In an RF matching network, this part holds the output insulator under the base plate and screens the sensor board beside it. Origin: the insulator's axis at the plate's inner face; x right and y up seen from the plate, depth away from it, in mm.
- Insulator: 44 mm neck; 62 mm collar, 3 mm thick, to be nipped against the plate; 3.2 mm holes in the collar at x ±28 against rotation. A pin presses it inward with 100 N.
- Board, 38 x 36 x 1.6 mm, centre y 47.5, M3 at x ±15. Its 9 mm wide tongue reaches in to y 22.5.
- Cable gland M8 x 1.25 on the +x side, y 58.5, depth 7.5; it earths the screen.
- M4 screws through the plate: x ±35.5 at y -18 and 79; chamber shield x ±24, y ±45.
- Standoff, M4, at x -11.75, y -32, seated at depth 14.
- 400 a year.

The standoff's seat fixes the depth, so I mill the housing from 6061-T6 to 14 mm thick, 79 x 134 mm. The base plate serves as its lid, and solid metal screens the board on every other side except where the tongue must look at the conductor.

The insulator's neck passes a 44.2 mm bore. Its collar lies in a recess 2.96 mm deep, 0.04 mm less than the collar's thickness, so tightening the plate nips it. Dowels pressed into two 2.98 mm holes stop it turning.

The board lies on ledges 5 mm deep. Between them the pocket goes down to 10 mm for the board's parts, and to 12 mm where the cable's wires are soldered, which still leaves a 2 mm floor. Pocket corners have a 3.5 mm radius, so a 6 mm cutter can run round them.

The pin's 100 N pulls mostly on the two plate screws nearest the axis: 100 x 79/97/2 = 41 N each, light work for M4. A conductive conversion coat keeps the joint to the plate earthed.

The part in build123d (millimetres):

```python
"""Output sensor housing."""

from build123d import *

DOWEL_SEAT = 2.98
PLAY = 0.2
W = 204
T = 2
CORNER_R = 3
GLAND_D = 8
GLAND_CORE = 6.8
GLAND_TAP = 10
OUTPUT = (48, W / 2)
SHIELD_HOLES = (48, 90)
BRASS_X, BRASS_Y = 35.5, (-18, 79)
COLLAR_D = 62
COLLAR_T = 3
NECK_D = 44
RECESS_D, RECESS_DEEP = COLLAR_D + 0.6, COLLAR_T - 0.04  # the base plate nips the collar
COLLAR_PINS = 56
HOUSING_T, LEDGE_DEEP, POCKET_DEEP, POCKET_W, POCKET_R, CABLE_DEEP = 14, 5, 10, 23, 3.5, 7.5
OUTPUT_HOUSING = (79, -50, 84)
SENSOR_W, SENSOR_L, TONGUE_W, TONGUE_L, SENSOR_HOLES, SENSOR_WIRES = 38, 36, 9, 7, 30, 36
SENSOR_MID = TONGUE_L + SENSOR_L / 2
TUNE_X = 151
TUBE_WALL = 1
COIL_PITCH = 13
COIL_TURNS = 8.75
COIL_Y = 37
LEAD = 33
COIL_X = TUNE_X - TUBE_WALL
COLD_END = (COIL_X - COIL_PITCH * COIL_TURNS, COIL_Y + LEAD)  # x, y
RIGHT = (1, 0, 0)
BACK = (0, 1, 0)
UNDER = (Align.CENTER, Align.CENTER, Align.MAX)


def seats(way, points):
    """Places whose z axis points out of the work."""
    return [Plane(p, x_dir=BACK if way[0] else RIGHT, z_dir=way).location for p in points]


def pair(spacing, z=0):
    return [Pos(i * spacing / 2, 0, z) for i in (-1, 1)]


def corners(a, b=None, at=(0, 0)):
    return [(at[0] + i * a / 2, at[1] + j * (b or a) / 2) for j in (1, -1) for i in (-1, 1)]


def cable_mouth(width, bore, way):
    """Where the cable leaves the side of a sensor housing."""
    return seats(way, [(way[0] * width / 2, bore / 2 + 0.5 + SENSOR_WIRES, -CABLE_DEEP)])[0]


BRASS_HOLES = [(x, y) for y in BRASS_Y for x in (-BRASS_X, BRASS_X)]
OUTPUT_MOUTH = cable_mouth(OUTPUT_HOUSING[0], NECK_D, RIGHT)
POST_HOLE = (COLD_END[0] - OUTPUT[0], COLD_END[1] - OUTPUT[1])


def holes(places, d, depth):
    with Locations(*places):
        Cylinder(d / 2, depth, align=UNDER, mode=Mode.SUBTRACT)


def gland_holes(places, depth):
    holes(places, GLAND_CORE, depth)
    holes(places, GLAND_D, GLAND_TAP)


COLLAR_DOWELS = pair(COLLAR_PINS, -RECESS_DEEP)


def sensor_pockets(bore):
    """Each pocket's middle y, width, length and depth."""
    tip = bore / 2 + 0.5
    return {"seat of the board": (tip + SENSOR_MID, SENSOR_W + 2, SENSOR_L + 2, LEDGE_DEEP),
            "room for its parts": (tip + SENSOR_MID, POCKET_W, SENSOR_L + 2, POCKET_DEEP),
            "channel for its tongue": (tip + TONGUE_L / 2, TONGUE_W + 2, 3 * TONGUE_L, POCKET_DEEP),
            "room for its wires": (tip + SENSOR_WIRES + 1, SENSOR_W + 2, 14, HOUSING_T - T)}


def sensor_screws(bore):
    return [(i * SENSOR_HOLES / 2, bore / 2 + 0.5 + SENSOR_MID) for i in (-1, 1)]


def sensor_housing(width, start, end, bore):
    with BuildSketch() as outline, Locations((0, (start + end) / 2)):
        RectangleRounded(width, end - start, CORNER_R)
    extrude(outline.sketch, amount=-HOUSING_T)
    for y, w, length, depth in sensor_pockets(bore).values():
        with BuildSketch() as pocket, Locations((0, y)):
            RectangleRounded(w, length, POCKET_R)
        extrude(pocket.sketch, amount=-depth, mode=Mode.SUBTRACT)
    holes(sensor_screws(bore), 3, HOUSING_T)


with BuildPart() as p:
    sensor_housing(*OUTPUT_HOUSING, NECK_D)
    holes([(0, 0)], NECK_D + PLAY, HOUSING_T)
    holes([(0, 0)], RECESS_D, RECESS_DEEP)
    holes(COLLAR_DOWELS, DOWEL_SEAT, HOUSING_T)
    gland_holes([OUTPUT_MOUTH], OUTPUT_HOUSING[0] / 2)
    holes([*BRASS_HOLES, *corners(*SHIELD_HOLES), POST_HOLE], 4, HOUSING_T)

result = p.part
```
